- Holds a sensor board square and central over a magnet on a motor's shaft, and keeps loose wires off the turning hub. 1,000 a year.
- Datum: a flat floor and the shaft axis. A 47 mm bearing bore opens in the floor, free for its first 4 mm.
- Board: 63 mm round, with three flats 26 mm from the axis at 90°, 198° and 342° to pass the leads and posts below; 1.6 thick, underside 13.5 mm above the floor. Its three 3.2 mm holes lie on a 55 mm circle at 36°, 144° and 288°, over M3 threads in the floor.
- Hub: 14 mm across, turning, up to 11 mm above the floor.
- Keep clear of three sleeved leads, 9 mm thick, 36 mm out at 62°, 90° and 118°.
- Keep clear of 8 mm posts at x ±31, y -18.5, and an 11.5 mm post at x -35, y -2.
- Air inside near 100 °C.

Both jobs suit a closed ring: it carries the board all round and fences off the hub. I turn it from thick 6061 tube, so that the pilot below and the board's seat above run true to each other.

The pilot is 46.95 mm across and 2 long. It sits in the bearing's own bore, which centres the mount on the shaft with 0.05 of play. The board lies 13.5 mm up, in a seat of 63.1 mm with a rim 1.2 high. The 42 mm bore leaves 14 mm all round the hub.

A full ring of 65 mm would run into the leads and posts. Three flats, 26 mm from the axis at 90°, 198° and 342°, clear them all and still leave 5 mm of wall. Three 3.4 mm holes let long M3 screws clamp board and mount to the floor together. Their uneven angles allow only one position.

The model, in build123d:

```python
"""Encoder mount. Centres the board on the bearing's bore, and is the baffle that keeps wires off the hub."""

import math
from build123d import *

CLEARANCE = {3: 3.4, 4: 4.5, 6: 6.6}
REAR_BEARING = (17, 47, 14, 26.5, 8.7)  # 6303
Z_REAR_BEARING = 119
Z_CLIPS = Z_REAR_BEARING + REAR_BEARING[2]
Z_TAPER = Z_CLIPS + 3
TAPER_L = 7
Z_TAIL = Z_TAPER + TAPER_L
Z_FLOOR = 139
HUB_TIP_GAP = 0.5
HUB_WEB = 3.5
SENSOR_MAGNET_T = 3
Z_SENSOR_MAGNET = Z_TAIL + HUB_TIP_GAP + HUB_WEB
BOARD_D = 63
BOARD_PLAY = 0.1
Z_BOARD = Z_SENSOR_MAGNET + SENSOR_MAGNET_T + 2.5
MOUNT_D, MOUNT_BORE, MOUNT_PILOT_L, MOUNT_PLAY, MOUNT_RIM_H = 65, 42, 2, 0.05, 1.2
BOARD_PCD = 55
BOARD_ANGLES = (36, 144, 288)  # the board fits one way only
FLAT, FLAT_ANGLES = 26, (90, 198, 342)  # mount and board give way to the leads, the earth post and the standoffs
UP = (Align.CENTER, Align.CENTER, Align.MIN)


def polar(radius, angle):
    return radius * math.cos(math.radians(angle)), radius * math.sin(math.radians(angle))


def chamfered(profile):
    """A turned profile with its chamfers worked out into points."""
    points = []
    for k, (d, z, *cut) in enumerate(profile):
        if not cut:
            points.append((d, z))
            continue
        for d2, z2, *_ in (profile[k - 1], profile[(k + 1) % len(profile)]):
            share = cut[0] / math.hypot((d2 - d) / 2, z2 - z)
            points.append((d + (d2 - d) * share, z + (z2 - z) * share))
    return points


def half_section(profile):
    with BuildSketch(Plane.XZ) as section:
        Polygon(*[(d / 2, z) for d, z in chamfered(profile)], align=None)
    return section.sketch


BOARD_HOLES = [polar(BOARD_PCD / 2, angle) for angle in BOARD_ANGLES]
MOUNT_H, MOUNT_PILOT_D, BOARD_SEAT = Z_BOARD - Z_FLOOR, REAR_BEARING[1] - MOUNT_PLAY, BOARD_D + BOARD_PLAY


def beyond_flats():
    with BuildSketch() as flats:
        for angle in FLAT_ANGLES:
            with Locations(Rot(Z=angle) * Pos(FLAT)):
                Rectangle(MOUNT_D / 2 - FLAT + 1, 2 * FLAT, align=(Align.MIN, Align.CENTER))
    return flats.sketch


top = MOUNT_H + MOUNT_RIM_H
with BuildPart() as mount:
    revolve(half_section([(MOUNT_BORE, -MOUNT_PILOT_L), (MOUNT_PILOT_D, -MOUNT_PILOT_L, 0.3), (MOUNT_PILOT_D, 0), (MOUNT_D, 0, 0.3), (MOUNT_D, top),
                          (BOARD_SEAT, top, 0.3), (BOARD_SEAT, MOUNT_H), (MOUNT_BORE, MOUNT_H, 0.3)]), Axis.Z)
    extrude(beyond_flats(), amount=top, mode=Mode.SUBTRACT)
    with Locations(*BOARD_HOLES):
        Cylinder(CLEARANCE[3] / 2, MOUNT_H, align=UP, mode=Mode.SUBTRACT)

result = mount.part
```
